- The face on which a robot's users mount their tools. They change them often.
- Tool side, to ISO 9409-1-50-7-M6: outside 63 mm, centring bore 31.5 mm, seven M6 threads and one 6 mm pin hole evenly on a 50 mm circle.
- Robot side, 11 mm behind the tool face: the reducer's output, 56 mm across, with eight M4 threads on a 46 mm circle, for screws of grade 12.9. No screw head may stand above the tool face.
- A fixed mark beside the rim shows zero, where the pin hole stands diametrically opposite it; the flange needs its counterpart.
- Peak torque 70 Nm about the axis; worst blow 4.5 kN across it, 150 mm ahead of the tool face.
- Damp, hosed down.
- 1,500 a year.

Two screw circles of nearly the same size must share one thin disc. Turning the M4 circle by 22.5° puts each of its screws between two tool holes and leaves about 2.5 mm of metal between them. The M4 heads sink into counterbores 5 mm deep, below the tool face.

Those screws hold by friction: 8 × 7.5 kN × 0.12 × 0.023 m = 166 Nm, against 70. Across the axis they hold 7.2 kN against 4.5, and 60 kN × 28 mm = 1,680 Nm against the blow's 725 Nm of tilt. A recess 56 mm wide and 1.5 mm deep at the back centres the disc on the reducer.

Tool threads wear with every change, and only 11 mm of depth is available, so the material is 42CrMo4 rather than aluminium. The M6 threads go right through.

The disc is turned, then drilled, tapped and reamed. A small cone in the rim marks zero. Blackened steel would rust under the hose, so the finished disc is plated all over with chemical nickel, 25 µm thick. That adds 0.05 mm to a diameter, and four times its thickness, 0.1 mm, to a thread's flanks. Before plating, the outside is therefore turned 0.05 mm under size, the centring bore, the recess and the pin hole are cut 0.05 mm over, and the M6 threads are tapped 0.1 mm oversize. The model gives the sizes over the nickel, which are those that the tool and the reducer meet.

The model, in CadQuery:

```python
"""Tool flange."""

import math
import cadquery as cq

PILOT_PLAY = 0.04
NOTCH = 1.5

# All sizes are over the finish, 25 µm of chemical nickel. Before plating, the outside is 0.05 smaller, the bore, recess and pin hole 0.05 larger, and the M6 threads are tapped 0.1 oversize
FLANGE_D = 63
A6_OUT = -11
CARRIER_D = 56
BORE = 31.5
LEAD_IN = 0.4

r, bottom = (FLANGE_D - PILOT_PLAY) / 2, A6_OUT - 1.5
FLANGE = [
    (r - LEAD_IN, bottom),
    (r, bottom + LEAD_IN),
    (r, -LEAD_IN),
    (r - LEAD_IN, 0),
    (BORE / 2 + LEAD_IN, 0),
    (BORE / 2, -LEAD_IN),
    (BORE / 2, A6_OUT),
    (CARRIER_D / 2, A6_OUT),
    (CARRIER_D / 2, bottom),
]
blank = cq.Workplane("XZ").polyline(FLANGE).close().revolve(360, (0, 0, 0), (0, 1, 0))

# tool screws, then counterbores and carrier screws
part = (
    blank
    .copyWorkplane(cq.Workplane("XY"))
    .polarArray(25, 135, 45, 7, fill=False)
    .hole(6)
    .copyWorkplane(cq.Workplane("XY"))
    .polarArray(23, 22.5, 360, 8)
    .cboreHole(4.5, 8, 5)
)

# dowel hole
dowel_hole = (
    cq.Workplane("XZ", origin=(0, 25, 0))
    .polyline([(0, 0), (3, 0), (3, -7), (0, -7 - 3 * math.tan(math.radians(20)))])
    .close()
    .revolve(360, (0, 0, 0), (0, 1, 0))
)

# reference notch: a cone of 90 degrees, the tip of a countersink
tip = -FLANGE_D / 2 + NOTCH
notch = (
    cq.Workplane("XY", origin=(0, 0, -10.2))
    .polyline([(0, tip), (4, tip - 4), (0, tip - 4)])
    .close()
    .revolve(360, (0, 0, 0), (0, 1, 0))
)

result = part.cut(dowel_hole).cut(notch)
```
